A children's balance scale comes with five loose weights, and this is the heaviest. It should balance a play mushroom of 11.5 g to within half a gram. It is stored standing in a round pocket 25.2 mm wide and 5 mm deep, and it must not fit the next pocket, which is 23.2 mm, so that the child can sort the set. In use it stands on the flat floor of a pan that tilts up to 12 degrees, and it must not topple. Small fingers have to lift it easily from both places. It will be dropped and chewed. Yearly need: 20,000.

Beech is dense and tough enough for a small weight, and a round shape can be turned from rod on an automatic lathe, then smoothed and painted in a drum.

The body is 24 mm in diameter: 1.2 mm loose in its own pocket and 0.8 mm too big for the next. It rises 27 mm, so most of it stands out of the pocket. Above it the shape narrows to an 11 mm neck and widens again to a 16.5 mm head at 47 mm, which gives the fingers something to hold.

The volume is about 16.3 cm³, and at 0.72 g/cm³ that makes 11.7 g. Beech varies in density, so single pieces can miss the half gram and need a check by weight.

Its centre of mass is about 19 mm up over a foot of 11 mm radius, so it topples only at about 30 degrees. Shoulder and neck are blended with 2 mm radii for a round tool, and the end edges are rounded 0.8 mm.

The part in CadQuery (millimetres):

```python
"""Pink weight."""

import cadquery as cq

WEIGHTS = {
    "Pink": (24, 27, 38, 47, 11, 16.5),
    "Yellow": (22, 21, 33, 42, 9, 14),
    "Green": (20, 16, 28, 37, 8, 13),
    "Purple": (18, 12, 23, 30, 7, 11.5),
    "Red": (15, 10, 20, 25, 6, 10),
}
WEIGHT_EDGE, WEIGHT_BLEND = 0.8, 2


def weight(d, body_h, neck_h, h, neck_d, head_d):
    return (
        cq.Workplane("XZ")
        .polyline([(0, 0), (d / 2, 0), (d / 2, body_h), (neck_d / 2, neck_h), (head_d / 2, h), (0, h)])
        .close()
        .revolve(360, (0, 0), (0, 1))
        .edges("%CIRCLE and (not (<Z or >Z))")
        .fillet(WEIGHT_BLEND)
        .edges("<Z or >Z")
        .fillet(WEIGHT_EDGE)
    )


result = weight(*WEIGHTS["Pink"])
```
